Six motor driver boards must lie on the floor of a sealed robot hull and come out together through a side opening of 264 by 76 mm. Each board is 84 by 72 mm, with 3.2 mm holes at ±38 and ±32 mm from its middle. The boards' middles lie at x = ±48 mm and y = -78, 0 and 78 mm from the hull's middle, and their undersides 8 mm above the floor plate. Each board's power transistors give their heat downward through a soft pad, 48 by 12 mm, centred 14 mm right of and 16 mm above the board's middle in plan; it works at 6 mm thickness. M3 screws come up through the floor at (±97, ±39) into pillars that stand on the tray and carry a second one. Ten trays are needed a year.

The tray is a heat path first and a carrier second. I use 5052 aluminium sheet, 2 mm thick, lying flat on the floor plate. With the boards 8 mm above the floor, that leaves exactly the 6 mm at which the pads work.

The outline is 204 by 236 mm, which passes the 264 mm opening. Under the half of each board without power transistors I cut a window of 58 by 28 mm; six of them save about 50 g. Under the pads the sheet stays whole, so heat can spread before it enters the floor.

Twenty-four 4.2 mm holes take press-in standoffs, so no loose nuts lie under the boards. Four clear holes let the floor's screws through to the pillars, which clamp the tray down. The outline and windows are laser-cut, and the holes for the press-in parts are drilled to size. Nothing is bent.

The model, in FreeCAD:

```python
"""Driver tray."""

import FreeCAD as App
import Part
from FreeCAD import Vector

LEFT, RIGHT, FRONT, REAR = 1, -1, -1, 1
SIDES = {LEFT: "left", RIGHT: "right"}
ENDS = {FRONT: "front", REAR: "rear"}
CLEAR = {2.5: 2.9, 3: 3.4, 4: 4.5, 5: 5.5, 6: 6.6, 8: 9}  # ISO 273 medium
CLINCH_HOLE = 4.2
TRAY_W = 204
TRAY_L = 236
TRAY_T = 2
PILLARS = [(97 * s, 39 * e) for s in SIDES for e in ENDS]
DRIVER_SIZE, DRIVER_PITCH = (84, 72), (96, 78)
DRIVER_HOLES = [(38 * i, 32 * j) for i in (-1, 1) for j in (-1, 1)]
DRIVERS = {(s, row): (s * DRIVER_PITCH[0] / 2, row * DRIVER_PITCH[1]) for s in SIDES for row in (-1, 0, 1)}  # the boards' middles


def moved(points, by):
    return [(x + by[0], y + by[1]) for x, y in points]


def rounded_box(w, l, r, corner):
    """A box as thick as the tray, with its upright edges rounded."""
    box = Part.makeBox(w, l, TRAY_T, corner)
    return box.makeFillet(r, [e for e in box.Edges if e.BoundBox.ZLength > TRAY_T / 2])


def pierce(plate, points, d):
    """Round holes in a plate."""
    return plate.cut([Part.makeCylinder(d / 2, TRAY_T, Vector(x, y, 0)) for x, y in points])


DRIVER_STANDOFFS = [p for at in DRIVERS.values() for p in moved(DRIVER_HOLES, at)]

tray = rounded_box(TRAY_W, TRAY_L, 4, Vector(-TRAY_W / 2, -TRAY_L / 2, 0))
window_w, window_l = DRIVER_SIZE[0] - 26, DRIVER_SIZE[1] / 2 - 8
for x, y in DRIVERS.values():  # it stays whole under the half bridges, and leads their heat to the floor
    tray = tray.cut(rounded_box(window_w, window_l, 8, Vector(x - window_w / 2, y - window_l, 0)))
tray = pierce(tray, DRIVER_STANDOFFS, CLINCH_HOLE)
tray = pierce(tray, PILLARS, CLEAR[3])

result = tray
Part.show(result)
```
